The guard rail on a slope mower's right side needs its sloping front member, which joins the front leg to the top rail. Datum: the point where its centre line meets the leg's. From there it runs to the top rail's centre line, 335 mm rearward, 91 mm up and 24.4 mm outboard.

Both neighbours are 40 mm square tube with 2 mm walls. The leg leans outward by 15 degrees as it rises, and its faces lean with it. The top rail is level, runs straight fore and aft, and stands upright; its end is cut with a plain mitre of 7.6 degrees, square to the vertical fore-and-aft plane. The joints are welded.

If the mower rolls over, its whole weight, 3 kN, may land on the middle of this member. It stays outdoors all year. 300 are needed a year.

The two ends don't lie in one upright plane, so the saw angles are the real work here. I keep the neighbours' 40 x 40 x 2 section in S235, so that the walls meet at the front weld. Bare S235 rusts outdoors, so the rail is painted after welding.

The tube is 348 mm long on its centre line and is rolled to lean with the leg. The front joint is then a plain mitre of 37.1 degrees. At the rear the top rail's cut is already fixed, so this piece takes up the difference: a mitre of 8.4 degrees with a bevel of 2 degrees. A saw makes both without a bending tool. The walls don't quite meet at this rear joint, because the tube is rolled 15 degrees against the upright top rail: the corners of each stand about 3.6 mm proud of the other's faces and leave slits up to 1.6 mm wide. The weld must run all round and fill them, to carry the load and keep water out.

In a rollover, 3 kN at mid-length gives 3000 x 0.348 / 4 = 261 N m, even if the ends are taken as hinged. The ground may meet the tube on a corner, where its section modulus is 2610 mm³, against 3470 on a flat face. That gives 100 MPa, well under the steel's 235.

The part in OpenSCAD (millimetres):

```openscad
// Right rail slope.
//
// The origin is the datum, where the centre line meets the leg's. The tube is laid along x; across it, y is its upper side and z points to the mower's middle.
// The sizes below and the rail's corners use the mower's own axes: x to the rear, y to the right, z up.

$fn = 96;

FRONT_X = -552;
TUBE = 40;
TUBE_WALL = 2;
TUBE_R = 4;
RAIL_Y = 402;
RAIL_Z = 632;
RAIL_LEAN = 15;
LEG_X = FRONT_X - TUBE / 2;
LEG_FOOT = 329;
LEG_TOP = 541;
KNEE_X = -237;
REAR_KNEE_X = 322;

function unit(v) = v / norm(v);
function tenths(n) = round(n * 10) / 10;
function leaning(x, z) = [x, RAIL_Y - (RAIL_Z - z) * tan(RAIL_LEAN), z];
function upright(x, z) = [x, RAIL_Y, z];

// Leg, front slope and top of the guard rail
corners = [
    leaning(LEG_X, LEG_FOOT),
    leaning(LEG_X, LEG_TOP),
    upright(KNEE_X, RAIL_Z),
    upright(REAR_KNEE_X, RAIL_Z)
];
ways = [for (k = [0:2]) unit(corners[k + 1] - corners[k])];

// The slope's own directions, and the length and end cuts of its tube
way = ways[1];
z_dir = unit([0, -1, tan(RAIL_LEAN)]);
y_dir = cross(z_dir, way);
knee_cut = ways[1] + ways[2];

function cut_angles(n) = [for (across = [y_dir, z_dir]) tenths(-atan((n * across) / (n * way)))];

slope_length = tenths(norm(corners[2] - corners[1]));
slope_start = cut_angles(ways[0] + ways[1]);
slope_end = cut_angles([knee_cut.x, 0, knee_cut.z]);

module rounded_square(size, radius) {
    offset(r = radius)
        square(size - 2 * radius, center = true);
}

// Waste beyond a sawn end; side is -1 at the start of the tube, 1 at its end
module saw_cut(angles, side, size) {
    mitre = angles[0];
    bevel = angles[1];
    rotate([0, atan(tan(bevel) * cos(mitre)), -mitre])
        translate([side * 2 * size, 0, 0])
            cube(4 * size, center = true);
}

// Square tube along x; each end has a mitre and a bevel.
module sawn_tube(length, start = [0, 0], end = [0, 0], size = TUBE, radius = TUBE_R) {
    difference() {
        translate([-size, 0, 0])
            rotate([90, 0, 90])
                linear_extrude(height = length + 2 * size)
                    difference() {
                        rounded_square(size, radius);
                        rounded_square(size - 2 * TUBE_WALL, radius - TUBE_WALL);
                    }
        saw_cut(start, -1, size);
        translate([length, 0, 0])
            saw_cut(end, 1, size);
    }
}

sawn_tube(slope_length, slope_start, slope_end);
```
